A gear motor winds two 1.2 mm cords together to bend a robot's elbow. Its drum must pull 100 N in all from 1.26 N m, and take in at least 70 mm of cord a second at 60 rpm. From the drum's driven end, the motor's 8 mm shaft reaches 23 mm in, with a 3 mm key from 5 to 21 mm, 5.2 mm high from the axis. A 608 bearing (8 mm bore, inner ring 12.5 mm outside, 7 mm wide) begins at 199 mm and alone locates the drum endways. The cords leave toward guides at 40 and 182 mm, and each lane stores up to five turns. Fixed guards with a bore of 31.6 mm reach round both lanes, except where the cords leave, to keep slack cord in. Two drums a year.

Pull and speed bracket the radius. On a 24 mm lane the cord runs at 12.6 mm: 1.26 / 0.0126 = 100 N, and 79 mm/s at 60 rpm.

I turn the drum from 30 mm aluminium bar. Inside the guards that leaves a gap of 0.8 mm, less than the cord's thickness, so a slack turn can't slip out. The lanes are 12 mm wide and centred at 36 and 186 mm. Each cord is knotted through a 2 mm cross hole near the lane's outer side and winds inward, toward its guide's line. The holes' mouths are countersunk.

The far end has an 11 mm collar, which touches only the bearing's inner ring, and an 8.005 mm journal for a light press. At the driven end the bore is 8.1 mm, so the drum floats on the shaft and doesn't fight the bearing. That bore is blind, so the keyway is slotted and runs out into a 4 mm cross hole at 24 mm.

The model, in FreeCAD:

```python
"""Drum. Winds both strands; each is knotted behind the cross hole of its lane, and their lengths are matched at the knots on their other ends.
The bearing at its far end locates it; on the gearhead's shaft it can slide, and tilt by a quarter of a degree.
z = 0 is the driven end; the plates and all values named Y are measured from the arm's middle plane, which is at z = 111."""

import FreeCAD as App
import Part
from FreeCAD import Vector

EYE_Y = 71  # the cords' guides, to each side
KEY_W = 3
DRIVEN_BORE, KEYWAY_TOP = 8.1, 5.5  # the drum floats on the shaft; the cords' pull keeps the key on one flank
DRUM_PLATES = (-112, 88)  # inner faces of the plates that hold the motor and the bearing
DRUM_D, LANE_D, LANE_W = 30, 24, 12
LANE_Y, CORD_Y = EYE_Y + 4, EYE_Y + 7  # each strand is wound from its cross hole inward, toward its guide's line
DRUM_Y = DRUM_PLATES[0] + 1  # its driven end
DRUM_L = DRUM_PLATES[1] - 2 - DRUM_Y
DRUM_BORE, KEYWAY_L, RUN_OUT, CORD_HOLE, CORD_MOUTH = 27, 24, 4, 2, 3  # the keyway ends in a cross hole
DRUM_COLLAR, JOURNAL_L = 11, 8
JOURNAL_D = 8.005

LANES = [way * LANE_Y - DRUM_Y for way in (-1, 1)]  # along the drum
CORD_HOLES = [way * CORD_Y - DRUM_Y for way in (-1, 1)]

drum = Part.makeCylinder(DRUM_D / 2, DRUM_L)
drum = drum.fuse(Part.makeCylinder(DRUM_COLLAR / 2, 2, Vector(0, 0, DRUM_L)))
drum = drum.fuse(Part.makeCylinder(JOURNAL_D / 2, JOURNAL_L, Vector(0, 0, DRUM_L + 2)))
drum = drum.cut(Part.makeCylinder(DRIVEN_BORE / 2, DRUM_BORE)).removeSplitter()

# both rims of the driven end, the journal's end and the drum's far rim
rims = []
for e in drum.Edges:
    if isinstance(e.Curve, Part.Circle):
        z = e.Curve.Center.z
        far_rim = abs(z - DRUM_L) < 1e-4 and abs(e.Curve.Radius - DRUM_D / 2) < 1e-4
        if abs(z) < 1e-4 or abs(z - (DRUM_L + 2 + JOURNAL_L)) < 1e-4 or far_rim:
            rims.append(e)
drum = drum.makeChamfer(0.5, rims)

for z in LANES:
    base = Vector(0, 0, z - LANE_W / 2)
    lane = Part.makeCylinder(DRUM_D, LANE_W, base).cut(Part.makeCylinder(LANE_D / 2, LANE_W, base))
    drum = drum.cut(lane)

for z in CORD_HOLES:
    drum = drum.cut(Part.makeCylinder(CORD_HOLE / 2, DRUM_D, Vector(0, -DRUM_D / 2, z), Vector(0, 1, 0)))
    for way in (-1, 1):
        # 90 degree countersink, begun 1 mm outside the lane
        mouth = CORD_MOUTH / 2 + 1
        drum = drum.cut(Part.makeCone(mouth, 0, mouth, Vector(0, way * (LANE_D / 2 + 1), z), Vector(0, -way, 0)))

# keyway and its run-out
drum = drum.cut(Part.makeBox(KEYWAY_TOP, KEY_W, KEYWAY_L, Vector(0, -KEY_W / 2, 0)))
drum = drum.cut(Part.makeCylinder(RUN_OUT / 2, DRUM_D, Vector(0, 0, KEYWAY_L), Vector(1, 0, 0)))

result = drum.removeSplitter()
Part.show(result)
```
